A tracked carrier has a fuel tank and a hydraulic oil tank, both folded from 1.9 mm steel sheet. That is too thin to hold a thread, and four large fittings have to screw in.

- Fittings: two filler caps, a suction strainer and a return diffuser. All have an M36 × 2 thread, 10 to 12 mm long, and seal on a flat face.
- Strainer and diffuser carry a 32 mm sleeve that must pass through into the tank.
- The caps' collars are 54 mm across, the other fittings' hexagons 46 mm.
- The seat must stay flat and tight to 0.2 bar, on a machine that shakes and tilts to 50°.
- Petrol on one tank, hydraulic oil on the other.
- One design for all four places: 600 a year.

The sheet can't carry the thread, so a thick ring does, welded into a hole in the tank. S355 welds well to the sheet, and the ring is turned from bar.

The M36 × 2 thread runs right through its 16 mm length, more than the longest fitting's 12 mm. The 34 mm bore under the thread still passes the 32 mm sleeves. Outside, the ring measures 50.8 mm, which leaves 7.4 mm of wall round the thread. That gives the seals a broad face and resists warping when the ring is welded.

Both end faces are alike, with small chamfers, so it can't go in the wrong way round. The length also lets it stand proud of the sheet, with the weld below the sealing face. Threads and faces are masked when the tank is coated.

The part in build123d (millimetres):

```python
"""Filler neck."""

from collections import namedtuple
from functools import cache
from build123d import *

Turned = namedtuple("Turned", "start outside inside", defaults=((),))  # (diameter, length) steps up the z axis from start
Drilling = namedtuple("Drilling", "at way d depth tap tap_depth pitch ream", defaults=(0, 0, 0, 0))
COARSE = {3: 0.5, 4: 0.7, 5: 0.8, 6: 1, 8: 1.25, 10: 1.5, 12: 1.75, 16: 2}
UP = (0, 0, 1)
DOWN = (0, 0, -1)


def tapped(at, way, size, length, pitch=0):
    """A thread of that length, drilled three pitches deeper."""
    step = pitch or COARSE[size]
    return Drilling(at, way, round(size - step + 0.01, 1), length + 3 * step, size, length, pitch)


def box_outline(u0, u1, v0, v1, radius=None):
    return [(u, v, radius) if radius else (u, v) for u, v in ((u0, v0), (u1, v0), (u1, v1), (u0, v1))]


LEAD_IN = 0.5
NECK_L = 16
FILLER_NECK = Turned(-NECK_L, [(50.8, NECK_L)], [(34, NECK_L)])
FILLER_NECK_HOLES = [tapped((0, 0, 0), DOWN, 36, NECK_L + 4, 2)]
BASE = (Align.CENTER, Align.CENTER, Align.MIN)
HANGING = (Align.CENTER, Align.CENTER, Align.MAX)


def outline(corners, on=Plane.XY):
    """A sketch through (u, v) or (u, v, radius) corners."""
    with BuildSketch() as sketch:
        Polygon(*[c[:2] for c in corners], align=None)
        for u, v, radius in (c for c in corners if len(c) == 3):
            fillet(sketch.vertices().sort_by_distance((u, v, 0))[0], radius)
    face = sketch.sketch.face()
    return on * (face if face.normal_at().Z > 0 else -face)


def centred(u, v, width, height, radius=None):
    return box_outline(u - width / 2, u + width / 2, v - height / 2, v + height / 2, radius)


def half_section(sizes, lead_in=LEAD_IN):
    """The (r, z) corners of a turned piece, up the outside and down the bore, with its edges chamfered."""
    def wall(steps):
        z, points = sizes.start, []
        for d, length in steps:
            points += [(d / 2, z), (d / 2, z + length)]
            z += length
        return points

    outside = wall(sizes.outside)
    inside = wall(sizes.inside)[::-1] or [(0, outside[-1][1]), (0, sizes.start)]
    ring = outside + inside
    ring, section = [Vector(*p) for p in ring], []
    for before, corner, after in zip(ring[-1:] + ring, ring, ring[1:] + ring[:1]):
        into, out = corner - before, after - corner
        if corner.X and into.cross(out).Z > 0 and min(into.length, out.length) > 1.5 * lead_in:
            section += [corner - into.normalized() * lead_in, corner + out.normalized() * lead_in]
        else:
            section.append(corner)
    return [(p.X, p.Y) for p in section]


def spin(section):
    revolve(outline(section, Plane.XZ), Axis.Z)


def sink(points, d, face, depth):
    """Flat-bottomed recesses from the face at that height; a negative depth goes down."""
    with Locations(*[(u, v, face) for u, v in points]):
        Cylinder(d / 2, abs(depth), align=BASE if depth > 0 else HANGING, mode=Mode.SUBTRACT)


def drill(holes):
    """Drilled holes with their points; threads stand at the major diameter."""
    tools = []
    for hole in holes:
        radius, axis = (hole.ream or hole.d) / 2, Plane(hole.at, z_dir=hole.way)
        mouth = [(hole.tap / 2, 0), (hole.tap / 2, hole.tap_depth), (radius, hole.tap_depth)] if hole.tap else [(radius, 0)]
        section = [(0, 0), *mouth, (radius, hole.depth), (0, hole.depth + 0.6 * radius)]
        tools.append(Solid.revolve(Face(Wire.make_polygon([axis.from_local_coords((r, 0, z)) for r, z in section])), 360, Axis(hole.at, hole.way)))
    if tools:
        add(tools, mode=Mode.SUBTRACT)


def shaft_keyways(keys):
    for key, z, d in keys:
        for s in key.sides:
            floor = Plane((s * (d / 2 - key.shaft_depth), 0, z), UP, (s, 0, 0))
            extrude(outline(centred(0, 0, key.length, key.width, key.width / 2 - 0.01), floor), amount=key.height, mode=Mode.SUBTRACT)


def circlip_grooves(grooves):
    """Each is (circlip, height of the groove's lower flank)."""
    for clip, z in grooves:
        sink([(0, 0)], clip.groove, z, clip.slot)


def turned(sizes, drilled=(), keys=(), grooves=()):
    with BuildPart() as piece:
        spin(half_section(sizes))
        circlip_grooves(grooves)
        shaft_keyways(keys)
        drill(drilled)
    return piece.part


@cache
def make_filler_neck():
    return turned(FILLER_NECK, FILLER_NECK_HOLES)


result = make_filler_neck()
```
